- Closes the left side of a robot's electronics housing and carries its power board.
- Datum: shoulder axis and foot, x forward, z up, mm. Outer face at y 52.
- Frame inside: ears with their faces at y 50 and M3 nuts at (x, z) = (-82, 356) and (20, 356).
- The housing's front is at x 54, its roof at z 410.2, its floor at z 237. Behind x -66 the pedestal reaches up to z 250.5.
- From x -74 the roof falls backwards at 45°, under a separate vent panel.
- Rear panel: inner face at x -146, M4 screws at y 43, z 268 and 326, driven from behind.
- Board: M3 holes at x -134 and 41, z 257 and 331; its outer side at y 44. Allow 5 N.
- One M4 earth terminal inside. It must come off without loose nuts.
- 1,000 a year, painted, dry room.

Since the board leaves with the cover, everything it needs is fixed to one sheet: 2 mm DC01, laser-cut and bent once.

The outline is flush with the roof and leaves seams of 0.3 to 1.2 mm to pedestal and vent panel, which take up the tolerance of the bends. At the rear a 16 mm flange turns in against the panel and reaches up to z 333. It takes two M4 clinch nuts, so the panel's screws also tie the cover down and no nut falls inside. The nuts set its size: an M4 clinch nut needs 6.9 mm from the middle of its hole to the sheet's edge, or the edge bulges and grips less. Both have 7.0 to the flange's inner edge, and the upper one 7.0 to its top. A flange 15 mm wide would leave only 6.0, and one that ends at z 332.5 only 6.5.

Four 4.2 mm holes take self-clinching standoffs, 8 mm long, which put the board at y 44 without screws showing outside. A 7.1 mm hole takes the earth post in the same way. The two frame screws are countersunk. An M3 head needs a cone 1.7 mm deep, which 2 mm sheet just holds. Four square openings of 8 mm lie towards the front.

The model, in CadQuery:

```python
"""Left cover."""

import cadquery as cq

CLEARANCE = {3: 3.4, 4: 4.5, 5: 5.5, 6: 6.6, 8: 9.0}
CLINCH_HOLE = {3: 4.2, 4: 5.4}
SHEET, BEND_R = 2, 2

REAR = -146
HALF_WIDTH = 52
NECK_TOP, HEAD_TOP, HEAD_FRONT = 237, 250.5, -66
HOUSING_FRONT = 54
HOUSING_TOP = 410.2
SLOPE_TOP = -74
COVER_SCREWS = [(-82, 356), (20, 356)]
POWER_AT = (-46.5, 294)
PANEL_SCREWS_HIGH = [(43, 268), (43, 326)]
COVER_EARTH = (-20, 342)
EARTH_POST_D = 7.1
STANDOFF_HOLE = 4.2

seam, flange, corner = 1.0, 16, SHEET + BEND_R  # the flange's inner edge and top lie 7 from its clinch nuts, which need 6.9
knee = HOUSING_TOP - (SLOPE_TOP - REAR - corner) - seam
face = [
    (HEAD_FRONT + seam, NECK_TOP),
    (HOUSING_FRONT, NECK_TOP),
    (HOUSING_FRONT, HOUSING_TOP),
    (SLOPE_TOP + seam, HOUSING_TOP),
    (REAR + corner, knee),
    (REAR + corner, HEAD_TOP + 0.3),
    (HEAD_FRONT + seam, HEAD_TOP + 0.3),
]

panel = cq.Workplane("XZ", origin=(0, HALF_WIDTH, 0)).polyline(face).close().extrude(SHEET)

# The section of the bent strip
rear_flange = (
    cq.Workplane("XY", origin=(0, 0, HEAD_TOP + 0.3))
    .moveTo(REAR + corner + 1, HALF_WIDTH)
    .lineTo(REAR + corner, HALF_WIDTH)
    .tangentArcPoint((REAR, HALF_WIDTH - corner), relative=False)
    .lineTo(REAR, HALF_WIDTH - flange)
    .lineTo(REAR + SHEET, HALF_WIDTH - flange)
    .lineTo(REAR + SHEET, HALF_WIDTH - corner)
    .tangentArcPoint((REAR + corner, HALF_WIDTH - SHEET), relative=False)
    .lineTo(REAR + corner + 1, HALF_WIDTH - SHEET)
    .close()
    .extrude(knee - HEAD_TOP - 8.5)
)

side_vents = (
    cq.Workplane("XZ", origin=(5, HALF_WIDTH, 292))
    .rarray(12, 12, 2, 2)
    .rect(8, 8)
    .extrude(SHEET)
    .edges("|Y")
    .fillet(1)
)

# Outer faces, looking left (local x, y are z, x) and aft (local x, y are z, y)
left = cq.Workplane("ZX", origin=(0, HALF_WIDTH, 0))
aft = cq.Workplane("ZY", origin=(REAR, 0, 0))

result = (
    panel.union(rear_flange)
    .copyWorkplane(left)
    .pushPoints([(z, x) for x, z in COVER_SCREWS])
    .cskHole(CLEARANCE[3], 2.24 * 3, 90)  # ISO 10642
    .copyWorkplane(left)
    .center(POWER_AT[1], POWER_AT[0])
    .rarray(2 * 37, 2 * 87.5, 2, 2)
    .hole(STANDOFF_HOLE)
    .copyWorkplane(aft)
    .pushPoints([(z, y) for y, z in PANEL_SCREWS_HIGH])
    .hole(CLINCH_HOLE[4])
    .copyWorkplane(left)
    .pushPoints([(COVER_EARTH[1], COVER_EARTH[0])])
    .hole(EARTH_POST_D)
    .cut(side_vents)
)
```
